- Leads the harness of a keg-handling robot up through the middle of its turning column. It stands still with the base while the turret turns round it, ±180° at up to 95°/s.
- Datum: the underside of the base's roof, heights upward. The roof has a 90 mm bore, 30 mm long, with a 15° lead-in over the first 4 mm, and four M6 threads on a 108 mm circle below.
- A gear sleeve of 96 mm bore turns round the pipe from 35 to 184 mm.
- A lip seal for a 90 mm shaft runs on it from 186 to 198 mm.
- The turret's rim ends at 204 mm. A rubber boot with a 112 mm skirt is glued on the pipe's upper end and must clear that rim.
- The harness is 35 mm thick where clamped, and needs room to twist.
- Gear grease outside the pipe must not reach the cables or the base.
- 2,000 a year.

The bore in the roof and the lip seal both want 90 mm, so the pipe has one outside diameter, 89.96 mm, from the flange to the cone at its upper end. That leaves 3 mm all round inside the turning sleeve.

An 80 mm bore gives the 35 mm harness room to twist and leaves a 5 mm wall. The upper end stands at 210 mm, so the boot's skirt clears the turret's rim by 6 mm.

A 122 × 10 mm flange bears on the roof from below and takes four M6 screws. An O-ring groove, 86 mm in diameter and 3.4 mm wide, starts 12 mm above the flange. There the ring has passed the lead-in cone and sits in the full bore, where the 2 mm gap squeezes a 2.5 mm cord by 20%.

The pipe is turned from C45 tube and blackened. At 95°/s the seal rubs at only 0.07 m/s, so I leave the track unhardened. Turning marks would still wear the lip and let grease creep past it, so the track is plunge-ground to Ra 0.2 to 0.8 µm from 184 to 200 mm. Inside, both ends are chamfered 1 mm, which serves the cables. Outside, that would be too short and steep for the seal: the upper end would start at 87.96 mm and 45°, where a lip for a 90 mm shaft wants a start at 85.5 mm and 15 to 30°, and it could fold or cut the lip as the pipe is pushed up from below. So the upper end has a cone from 85.5 to 89.96 mm over the last 7 mm, which makes 18°, with its edges rounded to 1 mm; it ends 5 mm above the seal. The boot's skirt is wider than the seal, so the boot is glued on from above once the pipe is through.

CAD program (OpenSCAD, mm):

```openscad
// Cable pipe.

$fn = 192;

SLIP = 0.04;  // play of a running or sliding fit, off the shaft
CLEAR = 6.6;  // clearance hole of an M6 screw
CORD_GROOVE = 3.4;
CORD_DEPTH = 2;

PIPE = [90, 80, 220];  // outside diameter, bore, length
PIPE_FLANGE = [122, 10];  // diameter, thickness
PIPE_SCREWS = [4, 108, 45];  // count, bolt circle, start angle

PIPE_GROOVE = [PIPE[0] - 2 * CORD_DEPTH, 12, CORD_GROOVE];  // diameter, from, width
PIPE_CONE = [85.5, 7, 1];  // it leads the upper end into the lip seal: diameter at the start, length, radius of its edges
PIPE_TOP = PIPE[2] - PIPE_FLANGE[1];
CHAMFER = 1;
eps = 0.01;

function unit(v) = v / norm(v);

// Arc that rounds the convex corner p between its neighbours a and b, counterclockwise.
function rounded(a, p, b, r, n = 16) =
    let (
        u = unit(a - p),
        v = unit(b - p),
        half = acos(u * v) / 2,
        centre = p + unit(u + v) * r / sin(half),
        first = p + u * r / tan(half) - centre,
        start = atan2(first[1], first[0])
    )
    [for (i = [0 : n])
        let (angle = start + (180 - 2 * half) * i / n)
        centre + r * [cos(angle), sin(angle)]];

// The seal's track, from z = 184 to 200, is plunge-ground to Ra 0.2 to 0.8 µm
module blank() {
    flange_r = PIPE_FLANGE[0] / 2;
    bottom = -PIPE_FLANGE[1];
    r = (PIPE[0] - SLIP) / 2;
    bore_r = PIPE[1] / 2;
    groove_r = PIPE_GROOVE[0] / 2;
    groove_end = PIPE_GROOVE[1] + PIPE_GROOVE[2];
    c = CHAMFER;

    cone_start = [r, PIPE_TOP - PIPE_CONE[1]];
    cone_end = [PIPE_CONE[0] / 2, PIPE_TOP];

    rotate_extrude()
        polygon(concat(
            // flange
            [[flange_r - c, bottom], [flange_r, bottom + c],
             [flange_r, -c], [flange_r - c, 0], [r, 0]],
            // cord groove
            [[r, PIPE_GROOVE[1]], [groove_r, PIPE_GROOVE[1]],
             [groove_r, groove_end], [r, groove_end]],
            // nose
            rounded([r, groove_end], cone_start, cone_end, PIPE_CONE[2]),
            rounded(cone_start, cone_end, [bore_r + c, PIPE_TOP], PIPE_CONE[2]),
            // bore
            [[bore_r + c, PIPE_TOP], [bore_r, PIPE_TOP - c],
             [bore_r, bottom + c], [bore_r + c, bottom]]
        ));
}

module screw_holes() {
    for (k = [0 : PIPE_SCREWS[0] - 1])
        rotate([0, 0, PIPE_SCREWS[2] + 360 * k / PIPE_SCREWS[0]])
            translate([PIPE_SCREWS[1] / 2, 0, -PIPE_FLANGE[1] - eps])
                cylinder(d = CLEAR, h = PIPE_FLANGE[1] + 2 * eps);
}

difference() {
    blank();
    screw_holes();
}
```
